- Holder for one side of a small video camera in a quadcopter's nose; a pair holds the camera.
- It sits in an opening of a 4 mm thick metal wall, without glue or screws of its own. The wall's inner face is 11.5 mm from the camera's mid plane.
- Datum: the front one of the camera screw's two places, x along the opening's axis toward the tail. The opening's half height is 3.5 mm at x = 11.6 (corner radius 3.2) and 5 mm at x = −5.7 (radius 4.3).
- Cameras are 19 or 20 mm wide. One M2 × 8 screw a side holds them, at the datum or 6.3 mm behind it, on a washer 5 mm across. Both widths must keep a tilt set by hand.
- The axis falls 6.5° toward the tail. Plates lie 10.3 mm above and 14.7 mm below the datum.
- Vibration, crashes, −10 to 40 °C, wet.
- One shape for left and right: 2,000 a year.

The holder must stretch through its opening, damp knocks and stay soft in the cold, so it is silicone, compression moulded. The mould has two plates and parts at the back of the pad; the thin lip strips out of the cavity, so no slides are needed.

- **Grip in the wall:** the 4 mm waist is 0.2 mm larger all round than the opening, so it has no play. A lip 0.8 mm thick, lapping 0.7 mm and chamfered, snaps out on the far side.
- **Two widths:** the pad is 11.5 − 10 − 0.1 = 1.4 mm thick, which just clears a 20 mm camera. Two ribs 0.9 mm high press on a 19 mm camera by 0.3 mm a side and on a 20 mm one by 0.8 mm. They are ramped at both ends, so the camera slides in.
- **Screws:** two slots, 4.5 × 2.2 mm, let the camera move along the axis. The one screw goes through either, so the camera can still tilt, and its washer keeps the head from pulling through the silicone.

The shape is symmetric about its x axis, so turning it over fits the other wall. The wider camera will go in tightly.

The part in build123d (millimetres):

```python
"""Camera insert."""

from build123d import *

M2_CLEAR = 2.2
CHEEK_T, CHEEK_X = 4, 13.5
INSERT_SEAT_HALF = [(11.6, 3.5, 3.2), (-5.7, 5, 4.3)]
INSERT_PAD_HALF = [(13.5, 5.5, 5), (-10.7, 8.5, 7)]  # rear and front corner of the upper edge; the lower edge mirrors it
INSERT_LIP_T, INSERT_LIP_LAP, INSERT_LIP_LEAD = 0.8, 0.7, 0.4
INSERT_SQUEEZE = 0.2  # the waist is this much larger all round than its seat
CAMERA_WIDTHS = (19, 20)  # micro FPV cameras
CAMERA_PLAY = 0.1  # a side, between the pads and the wider camera
CAMERA_PINCH = 0.3  # a side, by which the ribs press on the narrower camera and keep its tilt
INSERT_PAD_T = CHEEK_X - CHEEK_T / 2 - max(CAMERA_WIDTHS) / 2 - CAMERA_PLAY
RIB_H = (max(CAMERA_WIDTHS) - min(CAMERA_WIDTHS)) / 2 + CAMERA_PLAY + CAMERA_PINCH
RIB_FROM, RIB_TO, RIB_RAMP, RIB_W, RIB_Y = -2.5, 8, 2, 1, 5.2  # two ribs on the pad, ramped at both ends
CAMERA_SLOT, CAMERA_SLOT_AT = (4.5, M2_CLEAR), [(0, 0), (6.3, 0)]


def folded(half):
    """The whole list of corners from its +y half."""
    return [*half, *((x, -y, radius) for x, y, radius in reversed(half) if y)]


def rounded(corners):
    """A polygon from corners (x, y, radius)."""
    with BuildSketch() as shape:
        with BuildLine():
            Polyline([corner[:2] for corner in corners], close=True)
        make_face()
        for x, y, radius in corners:
            if radius:
                fillet(shape.vertices().sort_by_distance((x, y))[0], radius)
    face = shape.face()
    return face if face.normal_at().Z > 0 else -face


pad, seat = rounded(folded(INSERT_PAD_HALF)), rounded(folded(INSERT_SEAT_HALF)).outer_wire()
waist, lip = (Face(seat.offset_2d(beyond)) for beyond in (INSERT_SQUEEZE, INSERT_LIP_LAP))
crest = -INSERT_PAD_T - RIB_H
with BuildPart() as insert:
    for outline, low, thickness in ((pad, -INSERT_PAD_T, INSERT_PAD_T), (waist, 0, CHEEK_T), (lip, CHEEK_T, INSERT_LIP_T)):
        with BuildSketch(Plane.XY.offset(low)):
            add(outline)
        extrude(amount=thickness)
    chamfer(insert.edges().group_by(Axis.Z)[-1], INSERT_LIP_LEAD)
    with BuildSketch(Plane.XZ.offset(RIB_Y), Plane.XZ.offset(-RIB_Y)):
        Polygon((RIB_FROM, -INSERT_PAD_T), (RIB_FROM + RIB_RAMP, crest), (RIB_TO - RIB_RAMP, crest), (RIB_TO, -INSERT_PAD_T), align=None)
    extrude(amount=RIB_W / 2, both=True)
    with BuildSketch(), Locations(*CAMERA_SLOT_AT):
        SlotOverall(*CAMERA_SLOT)
    extrude(amount=CHEEK_T + INSERT_LIP_T, both=True, mode=Mode.SUBTRACT)

result = insert.part
```
